A small gear on a motor shaft drives a toy's walking gear through a right angle. Measure from the shaft's free end, upwards.

The shaft is 2.3 mm across and knurled, with 7.4 mm of it free. The mate is a crown gear of 24 teeth, module 0.5, pressure angle 20°, and the ratio is 10:24. Its axis crosses 4.1 mm below the shaft's end. Its full teeth lie from 1.8 to 2.5 mm up, and between 2.2 and 3.25 mm out from the shaft's axis; their flanks will be cut to suit yours.

The child plugs the two halves of the toy together, so the crown gear arrives endwise with its teeth anywhere. It can turn freely then. A guard with a 9 mm bore surrounds the gear.

4,300 rpm, at most 2 mN·m, lightly greased. 60,000 a year.

Teeth that arrive endwise would butt against each other. So each tooth ends in a roof 1.6 mm long that narrows to a ridge 8% as thick as the tooth, and it turns the crown gear aside. The full section begins at 1.6 mm, just before the mate's full teeth at 1.8, and the gear is 4.4 mm long in all.

Ten teeth are few, so the profile is shifted outward by 0.35 module. That reduces undercut and leaves 0.9 mm of plastic between tooth root and bore. The tips reach 3.1 mm, 0.15 mm short of the crown gear's root.

The bore is 0.02 mm under the shaft, and the knurl adds grip. Moulded acetal runs quietly with little grease, and the pointed teeth cost nothing extra in the mould.

CAD program (build123d, mm):

```python
"""Pinion. On the motor's lower shaft; each tooth ends in a roof"""

from math import acos, cos, degrees, pi, radians, sin, tan
from build123d import *

LEAD_IN = 0.3
SHAFT_PRESS = 0.02
SHAFT_D = 2.3
PRESSURE_ANGLE, DEDENDUM, BACKLASH = 20, 1.25, 0.1
MODULE, SHIFT, PINION_TEETH, PINION_TIP_R = 0.5, 0.35, 10, 3.1
PINION_W = 4.4
PINION_ROOF = 1.6
PINION_ROOF_IN = 0.15
RIDGE = 0.08


def polar(radius, angle):
    return radius * cos(radians(angle)), radius * sin(radians(angle))


def level(z):
    return Plane.XY.offset(z)


def discs(diameter, places=((0, 0),), plane=Plane.XY):
    with BuildSketch(plane) as sketch:
        with Locations(*places):
            Circle(diameter / 2)
    return sketch.sketch


def tapered(sketch, amount, angle, mode=Mode.ADD):
    """Extrudes with draft: the section narrows on its way, or widens if the angle is negative."""
    solids = []
    for face in sketch.faces():
        way = face.normal_at() * amount
        prism = Solid.extrude(face, way)
        sides = [side for side in prism.faces() if abs(side.normal_at().dot(way)) < 1e-4]
        solids.append(prism.draft(sides, Plane(face.center(), z_dir=way), angle))
    return add(solids, mode=mode)


def lead_in(diameter, plane, way=1):
    """The cone that chamfers the mouth of a hole which runs from the plane that way."""
    with BuildPart() as cone:
        tapered(discs(diameter + 2 * LEAD_IN, plane=plane), way * 1.5 * LEAD_IN, 45)
    return cone.part


def involute(angle):
    return tan(angle) - angle


def half_tooth(teeth, module, shift, radius):
    """Half the angle that a tooth fills at this radius."""
    alpha, pitch = radians(PRESSURE_ANGLE), teeth * module / 2
    thick = module * (pi / 2 + 2 * shift * tan(alpha)) - BACKLASH / 2
    return thick / (2 * pitch) + involute(alpha) - involute(acos(min(1, pitch * cos(alpha) / radius)))


def spur(teeth, module, shift, z, share=1.0, inset=0.0):
    """The outline of a spur gear at height z, with a tooth on +x; share thins its teeth and inset draws them in."""
    pitch = teeth * module / 2
    root, tip = pitch - module * (DEDENDUM - shift), PINION_TIP_R if teeth == PINION_TEETH else pitch + module * (1 + shift)
    low = max(root, pitch * cos(radians(PRESSURE_ANGLE)))
    at = lambda k, side, radius: polar(radius - inset, 360 * k / teeth + side * share * degrees(half_tooth(teeth, module, shift, radius)))
    with BuildSketch(level(z)) as sketch:
        with BuildLine():
            for k in range(teeth):
                for side in (-1, 1):
                    ThreePointArc(at(k, side, low), at(k, side, (low + tip) / 2), at(k, side, tip))
                    if low > root:
                        Line(at(k, side, root), at(k, side, low))
                Line(at(k, -1, tip), at(k, 1, tip))
                Line(at(k, 1, root), at(k + 1, -1, root))
        make_face()
    return sketch.sketch if sketch.sketch.face().normal_at().Z > 0 else Sketch([-sketch.sketch.face()])


def pinion(z):
    return spur(PINION_TEETH, MODULE, SHIFT, z)


with BuildPart() as gear:
    loft([spur(PINION_TEETH, MODULE, SHIFT, 0, RIDGE, PINION_ROOF_IN).face(), pinion(PINION_ROOF).face()], ruled=True)
    extrude(pinion(PINION_ROOF), PINION_W - PINION_ROOF)
    extrude(discs(SHAFT_D - SHAFT_PRESS), PINION_W, mode=Mode.SUBTRACT)
    add(lead_in(SHAFT_D - SHAFT_PRESS, level(PINION_W), -1), mode=Mode.SUBTRACT)

result = gear.part
```
